Give a 1950s-style tin robot the outer form of its right arm: shoulder, bent elbow and a gripping hand that seems to hold a drumstick. The shell closes over a flat 0.5 mm steel plate that will be cut to suit it.

Take the shoulder axis as origin, x forward, y up, and heights from the plate's outer face. A 2.2 mm stub on that axis rises to 6.05 mm; the shell's crown must back it up when a part is pressed on from behind. The stick's stud sits at (33.4, 1.3) mm, with a rivet head 2.8 mm across and 0.4 mm high on this face. On the other face it has a collar 3.2 mm across and 0.5 mm thick, from which a 2.5 mm coil stands. The arm falls by its own weight to beat the drum. A winding key turns 12.5 mm below the shoulder and needs 2.8 mm of radius, while the arm swings from 22 degrees below this pose to 18 above. Height is limited to 11 mm; 50,000 a year.

A hollow form with three round masses and no visible fixing suits a drawing in 0.25 mm tinplate, which also takes print.

The shoulder is 16.4 mm across and clears the key by 1.5 mm; the 7.4 mm wide links pass it at 0.8 mm with the arm down. It is 6.3 mm high, so the inside of its crown lies just above the stub and takes the thrust of pressing. From there the arm drops 20 mm to an elbow at −32 degrees and rises 18 mm to the hand at 36 degrees. That puts the hand's centre 2.3 mm short of the stud.

Elbow and hand are lower, 5.3 and 4.9 mm, and the links between them 4.1 mm, so the joints stand out. The outer top edges are rounded by 1.2 to 2 mm for the draw. A sunk palm and a 3 mm gap make the hand a claw.

Four tabs hold the plate: two at the shoulder, one at the elbow and one in the claw's gap. The last reaches deeper. It folds over the stud's collar and ends at the coil, so it helps to hold the stick.

CAD program (CadQuery, mm):

```python
"""Right arm shell."""

from math import atan2, cos, degrees, pi, radians, sin, tan
import cadquery as cq

TIN = 0.25                  # tinplate
PLATE = 0.5                 # plated strip of legs, arms and motor
LAP = 0.03                  # room for the varnish between two sheets
TAB_W, TAB_FOLD = 2.4, 1.8
UPPER_ARM, UPPER_ARM_ANGLE, FOREARM, FOREARM_ANGLE = 20, -32, 18, 36
SHOULDER_BOSS, ELBOW_BOSS, HAND_BOSS = (8.2, 6.3, 2), (5.7, 5.3, 1.2), (6.3, 4.9, 1.2)     # radius, height, edge
LINK_W, LINK_H, LINK_R, CROOK_R = 7.4, 4.1, 1.2, 13
ELBOW_DISH, PALM_DISH = (3.4, 0.5), (3.6, 0.9)      # radius, depth
CLAW_ROOT, CLAW_GAP, CLAW_FLARE, CLAW_R, GROOVE_W = 4.6, 3, 35, 1.4, 1.8
SHOULDER_TABS, ELBOW_TAB = (100, -120), -60
STICK_OUT = 2.3
STICK_D = 2.5
STUD_COLLAR = (3.2, 0.5)


def polar(radius, angle, centre=(0, 0)):
    return (centre[0] + radius * cos(radians(angle)), centre[1] + radius * sin(radians(angle)))


def bearing(a, b):
    return degrees(atan2(b[1] - a[1], b[0] - a[0]))


def inset(points, by, closed=True):
    """The corners of a line moved to its left: into an outline that runs anticlockwise."""
    moved = []
    for k, p in enumerate(points):
        before, after = bearing(points[k - 1], p), bearing(p, points[(k + 1) % len(points)])
        if not closed:
            before, after = after if k == 0 else before, before if k == len(points) - 1 else after
        half = ((after - before + 180) % 360 - 180) / 2
        moved.append(polar(by / cos(radians(half)), before + half + 90, p))
    return moved


def disc(radius, centre, bottom, top):
    return cq.Workplane("XY", origin=(*centre, bottom)).circle(radius).extrude(top - bottom)


def boss(radius, height, edge, centre, wall=0.0, skirt=0.0):
    """A round pressing with a rounded edge; with a wall, the room inside it."""
    return disc(radius - wall, centre, -skirt, height - wall).faces(">Z").edges().fillet(edge - wall)


def rim_tabs(outer, inner, places, through, fold=TAB_FOLD):
    """Tabs on the rim of a pressing at z = 0: they pass a sheet of thickness `through` and are folded inward under it.
    Each place has its x pointing out of the wall."""
    depth = through + LAP + TIN
    stubs = cq.Workplane("XY").pushPoints(places).rect(4 * TIN, TAB_W).extrude(-depth)
    folds = (
        cq.Workplane("XY", origin=(0, 0, -depth))
        .pushPoints(places)
        .rect(2 * (fold + TIN), TAB_W)
        .extrude(TIN)
    )
    return stubs.intersect(outer).cut(inner).union(folds.intersect(inner))


def spot(point, angle=0):
    return cq.Location((*point, 0), (0, 0, 1), angle)


ELBOW = polar(UPPER_ARM, UPPER_ARM_ANGLE)
HAND = polar(FOREARM, FOREARM_ANGLE, ELBOW)


def claw_prism(wall, bottom, top):
    """The hand, with its x along the forearm: a disc with the claw's gap."""
    radius, root = HAND_BOSS[0] - wall, (CLAW_ROOT, CLAW_GAP / 2)
    mouth = polar(HAND_BOSS[0], CLAW_FLARE, root)
    gap = inset([root, (root[0], -root[1]), (mouth[0], -mouth[1]), mouth], -wall)
    outline = (
        cq.Sketch()
        .circle(radius)
        .polygon([*gap, gap[0]], mode="s")
        .vertices(">X")
        .fillet(CLAW_R - wall)
        .reset()
    )
    plane = cq.Plane(spot(HAND, FOREARM_ANGLE) * cq.Location((0, 0, bottom)))
    return cq.Workplane(plane).placeSketch(outline).extrude(top - bottom)


def links_prism(wall, bottom, top):
    middle = [(0, 0), ELBOW, polar(FOREARM - HAND_BOSS[0] / 2, FOREARM_ANGLE, ELBOW)]
    over, under = inset(middle, LINK_W / 2 - wall, False), inset(middle, wall - LINK_W / 2, False)
    outline = (
        cq.Sketch()
        .polygon([*under, *over[::-1], under[0]])
        .vertices(cq.selectors.NearestToPointSelector((*over[1], 0)))
        .fillet(CROOK_R + wall)
        .reset()
        .vertices(cq.selectors.NearestToPointSelector((*under[1], 0)))
        .fillet(LINK_W / 2 - wall)
        .reset()
    )
    return cq.Workplane("XY", origin=(0, 0, bottom)).placeSketch(outline).extrude(top - bottom)


def arm_prism(wall, bottom, top):
    """The outline of the whole arm, as a straight-sided block."""
    return (
        links_prism(wall, bottom, top)
        .union(disc(SHOULDER_BOSS[0] - wall, (0, 0), bottom, top))
        .union(disc(ELBOW_BOSS[0] - wall, ELBOW, bottom, top))
        .union(claw_prism(wall, bottom, top))
    )


def arm_body(wall, skirt=0.0):
    """Shoulder, elbow and claw with the lower links between them; with a wall, the room inside them."""
    links = links_prism(wall, -skirt, LINK_H - wall).faces(">Z").edges().fillet(LINK_R - wall)
    claw = claw_prism(wall, -skirt, HAND_BOSS[1] - wall).faces(">Z").edges().fillet(HAND_BOSS[2] - wall)
    arm = (
        links
        .union(boss(*SHOULDER_BOSS, (0, 0), wall, skirt))
        .union(boss(*ELBOW_BOSS, ELBOW, wall, skirt))
        .union(claw)
    )

    # The elbow is dished by a ball
    dish_r, dish_deep = ELBOW_DISH
    ball_r = (dish_r ** 2 + dish_deep ** 2) / (2 * dish_deep)
    arm = arm.cut(cq.Workplane("XY", origin=(*ELBOW, ELBOW_BOSS[1] - dish_deep + ball_r)).sphere(ball_r + wall))

    # The palm is sunk, and a groove runs from it out through the claw's gap
    palm_r, palm_deep = PALM_DISH
    palm = spot(HAND, FOREARM_ANGLE) * cq.Location((0, 0, HAND_BOSS[1] - palm_deep - wall))
    flank = wall * tan(pi / 8)
    floor, brim = GROOVE_W / 2 + flank, palm_deep + LAP
    sink = cq.Solid.makeCone(palm_r - palm_deep + flank, palm_r + flank + LAP, brim)
    groove = (
        cq.Workplane("YZ")
        .polyline([(-floor, 0), (floor, 0), (floor + brim, brim), (-floor - brim, brim)])
        .close()
        .extrude(HAND_BOSS[0])
    )
    return arm.cut(cq.Workplane(obj=sink.moved(palm))).cut(cq.Workplane(obj=groove.val().moved(palm)))


def arm_tab_places():
    """Two tabs on the shoulder, one under the elbow, and the one in the claw's gap that is folded over the collar of the stick's stud."""
    return [
        *[spot(polar(SHOULDER_BOSS[0], a), a) for a in SHOULDER_TABS],
        spot(polar(ELBOW_BOSS[0], ELBOW_TAB, ELBOW), ELBOW_TAB),
        spot(polar(CLAW_ROOT, FOREARM_ANGLE, HAND), FOREARM_ANGLE),
    ]


def make_right_arm_shell():
    *rim, claw = arm_tab_places()
    outer, inner = arm_prism(0, -2, 0), arm_prism(TIN, -2, 0)      # deeper than any tab
    claw_fold = CLAW_ROOT - STICK_OUT - STICK_D / 2 - TIN - LAP
    return (
        arm_body(0)
        .cut(arm_body(TIN, 1))
        .union(rim_tabs(outer, inner, rim, PLATE + LAP))
        .union(rim_tabs(outer, inner, [claw], PLATE + LAP + STUD_COLLAR[1], claw_fold))
    )


result = make_right_arm_shell()
```
